- Barrel of the oil cylinder that drives a grinder's table to and fro.
- Two fixed heads close it. Their faces are 640 mm apart, and each has a spigot of 39.96 mm diameter that enters the tube by 8 mm.
- Each spigot carries an O-ring, about 40.8 mm outside once fitted, centred 3.8 mm from the head's face.
- A 39.9 mm piston with PTFE seals runs 280 mm each way from the middle, at up to 25 m/min, all day.
- Pressure: 20 bar working, 25 bar at the relief valve, and an estimated 130 bar for a moment when the end cushion stops the table.
- Oil pipes beside it come within 36 mm of the axis, and their nuts within 29 mm.
- Clean mineral oil inside, coolant mist outside.
- 300 a year.

The bore does the work here, so the tube is S355 steel, turned to length and honed to 40 mm for the PTFE seals.

The outside is 50 mm, which leaves a 5 mm wall. At the 130 bar cushion peak the hoop stress at the bore is 13 x (25² + 20²) / (25² - 20²) = 59 MPa, far below the steel's 355 MPa yield. At 25 bar it is 11 MPa. The tube clears the pipes' nuts by 4 mm.

It is 640 mm long, so its square ends meet the faces of both heads. Each end opens from 40 to 41.4 mm over the last 2 mm. Without that lead-in, the 40.8 mm O-ring would be cut as the spigot goes in. The taper ends before the O-ring's seat, so the ring seals on the full bore.

There are no ports or threads in the tube. The heads carry them, which keeps the bore free of edges that would damage the piston seals.

The part in build123d (millimetres):

```python
"""Cylinder tube."""

import math
from build123d import *

ADD = Mode.ADD


def both(size):
    return -size, size


BORE_D = 40
TUBE_HALF = 320


def outline(points, plane=Plane.XY):
    with BuildSketch(plane) as sketch:
        Polygon(*[corner[:2] for corner in points], align=None)
        for radius in sorted({corner[2] for corner in points if corner[2:] and corner[2]}):
            rounded = [corner[:2] for corner in points if corner[2:] == (radius,)]
            fillet([vertex for vertex in sketch.vertices() if any(math.dist((vertex.X, vertex.Y), corner) < 1e-4 for corner in rounded)], radius)
    return sketch.sketch


def turned(points, mode=ADD):
    """A half section of (radius, z), revolved about z."""
    revolve(outline(points, Plane.XZ), Axis.Z, mode=mode)


with BuildPart() as piece:
    turned([(r, side * z) for side in both(1) for r, z in [(25, TUBE_HALF), (BORE_D / 2 + 0.7, TUBE_HALF), (BORE_D / 2, TUBE_HALF - 2)][::-side]])

result = piece.part
```
